The six cells of a toy's battery box end at one plus pole. This contact takes the current from there to a wire, up to 0.75 A.

Datum is the cell's axis on the end wall. The cell's pip presses on the contact with up to about 5 N. A slot in the wall holds it, 0.3 mm high, from 4.35 mm below the datum to 3.2 mm above. It is entered from the side, and the contact must not slide out when the cell is away. The slot's closed end lies 4.55 mm from the datum toward the middle of the box; its lower edge ends 2.4 mm from the datum toward the open side.

A deck lies from 7.2 to 8.7 mm above the datum, with a notch 1.8 mm deep against the wall. The notch starts 3.2 mm from the datum toward the middle of the box and is open to the side. The wire, 0.9 mm thick, is soldered above the deck, and there is free height up to 16 mm above the datum. The wall and deck are ABS, which soldering heat would melt. We need 30,000 a year.

Nothing here has to spring, so the contact stays flat: a pad behind the pip and a tag that climbs through the notch. It is one blanking stroke from 0.3 mm strip, with no bends.

The pad is 8.6 mm wide and reaches from 4.3 mm below the axis to 3.2 mm above. Two teeth on its lower edge stand out 0.25 mm. The one that goes in first bites 0.2 mm into the slot, which holds it without a cell; the other starts 3 mm from the axis, past the end of the slot's edge, and holds nothing. Its sides carry two more, and the leading one stops against the slot's closed end.

The tag is 2.4 mm wide and ends 13.2 mm above the axis. Its 1.0 mm hole sits at 12 mm, clear above the deck, and takes the wire.

Hard 301 steel keeps the teeth sharp, and nickel plating lets solder wet it. The wire is soldered on before the terminal slides into the ABS from the side, and moves in with the tag.

CAD program (CadQuery, mm):

```python
"""Plus terminal."""

import cadquery as cq

PAD_W, PAD_FAR, PAD_NEAR = 8.6, 4.3, 3.2  # the pad for a plus end: its width, and its edges from the cell's axis
TOOTH, TOOTH_L, TOOTH_AT = 0.25, 1.3, 3  # the barbs that hold a pad in its slot
LEAF_T = 0.3
TAG_W, TAG_AT, TAG_HOLE = 2.4, 12, 1.0


def pad_corners(far):
    """The +x half of a pad, from its far edge to its near one, with a barb on the far edge and one on the side."""
    half = PAD_W / 2
    side_barb = [(half, -TOOTH_AT), (half + TOOTH, -TOOTH_AT), (half, TOOTH_L - TOOTH_AT)] if far > TOOTH_AT else []
    return [(half - TOOTH_L, -far), (half - TOOTH_L, -far - TOOTH), (half, -far), *side_barb, (half, PAD_NEAR)]


def both_halves(corners):
    return [*corners, *[(-x, y) for x, y in reversed(corners)]]


result = (
    cq.Workplane("XY")
    .polyline(both_halves([*pad_corners(PAD_FAR), (TAG_W / 2, PAD_NEAR), (TAG_W / 2, TAG_AT + TAG_W / 2)]))
    .close()
    .moveTo(0, TAG_AT)
    .circle(TAG_HOLE / 2)
    .extrude(LEAF_T)
)
```
